- The fixed third foot of a two-wheeled robot. It slides in every direction on smooth indoor floors, and backward over small edges.
- Datum: the floor point midway under the axle; y rearward, z up.
- It touches the floor at y = 50, on the robot's centre plane.
- It bolts sideways to a rib 8 mm thick, whose face is 4.5 mm left of the centre plane and whose lower edge is at z = 62. Two M3 × 20 screws at y = 26 and 37, z = 68; their nuts sit 2 mm deep in the rib.
- The deck's underside above it is at z = 74.
- Keep y < 9 free for a finger reaching up, and end before y = 70.
- Load: about 0.6 N standing, 4 N if the robot rocks back onto it.
- More weight back here helps the robot's balance.
- 20 a year.

A foot that only slides needs no moving part, so this is a single blade 9 mm thick. It is PLA, the harder of the common printing plastics, because the sole wears. It prints lying on its side, with the layers running round the curve and along the sole, and solid, since weight is welcome here.

The outline is an arc of 38 mm radius. It swings forward to y = 12, clear of the finger's way, and comes down to the floor at y = 50. Behind that the sole curves up another 15° into a round toe, so it rides over small edges in reverse.

The sole is 5 mm thick, with a 9 mm fillet at the instep. If the robot rocks back, the full 4 N lands on the toe, about 9 mm behind that fillet: 4 × 9 / (9 × 5² / 6) = 1.0 MPa, which is very little.

The top bears on the deck, which takes the upward push; the two screws clamp the blade to the rib and keep it from tilting. The sides have 0.8 mm chamfers. Only the two screw holes pass through the blade: a pair of curved slots 10 mm wide along its front would take out about 3 g, some 25 mm behind the axle, where weight is wanted, and nothing needs them.

CAD program (build123d, mm):

```python
"""Skid. Drawn from the side: x toward the rear, y above the floor; z = 0 is the face against the rib, 4.5 left of the centre plane."""

import math
from build123d import *

ON_FLOOR = (Align.CENTER, Align.CENTER, Align.MIN)
M3_HOLE = 3.4
DECK_T = 5
DECK_Z = 79
RIB_Z = 62
SKID_BOLTS, SKID_BOLT_Z = (26, 37), 68
SKID_W, SKID_R, SKID_Y = 9, 38, 50  # its sole slides on the floor, SKID_Y behind the axle
SKID_EDGE = 0.8
SKID_BACK, SKID_BACK_R = (43, 47), 130  # its hollow back, behind the axle at the sole and at the deck
SOLE_T, SOLE_FILLET, TOE_ANGLE = 5, 9, 15  # the sole curves on into a round toe, which rides over edges in reverse

middle, top = (SKID_Y, SKID_R), DECK_Z - DECK_T
neck = SKID_Y - math.sqrt(SKID_R**2 - (RIB_Z - SKID_R) ** 2)
with BuildPart() as skid:
    with BuildSketch() as blade:
        with BuildLine():
            toe = [Vector(middle) + Vector(0, -r).rotate(Axis.Z, TOE_ANGLE) for r in (SKID_R, SKID_R - SOLE_T)]
            instep = (SKID_BACK[0], SKID_R - math.sqrt((SKID_R - SOLE_T) ** 2 - (SKID_Y - SKID_BACK[0]) ** 2))
            sole = ThreePointArc((neck, RIB_Z), (SKID_Y - SKID_R, SKID_R), toe[0])
            TangentArc(*toe, tangent=sole % 1)
            RadiusArc(toe[1], instep, SKID_R - SOLE_T)
            RadiusArc(instep, (SKID_BACK[1], top), SKID_BACK_R)
            Polyline((SKID_BACK[1], top), (neck, top), (neck, RIB_Z))  # its tongue lies beside the base's rib
        make_face()
        fillet(blade.vertices().sort_by_distance(instep)[0], SOLE_FILLET)
    extrude(amount=SKID_W)
    sides = skid.edges().group_by(Axis.Z)
    chamfer(sides[0] + sides[-1], SKID_EDGE)
    with Locations(*[(y, SKID_BOLT_Z) for y in SKID_BOLTS]):
        Cylinder(M3_HOLE / 2, SKID_W, align=ON_FLOOR, mode=Mode.SUBTRACT)

result = skid.part
```
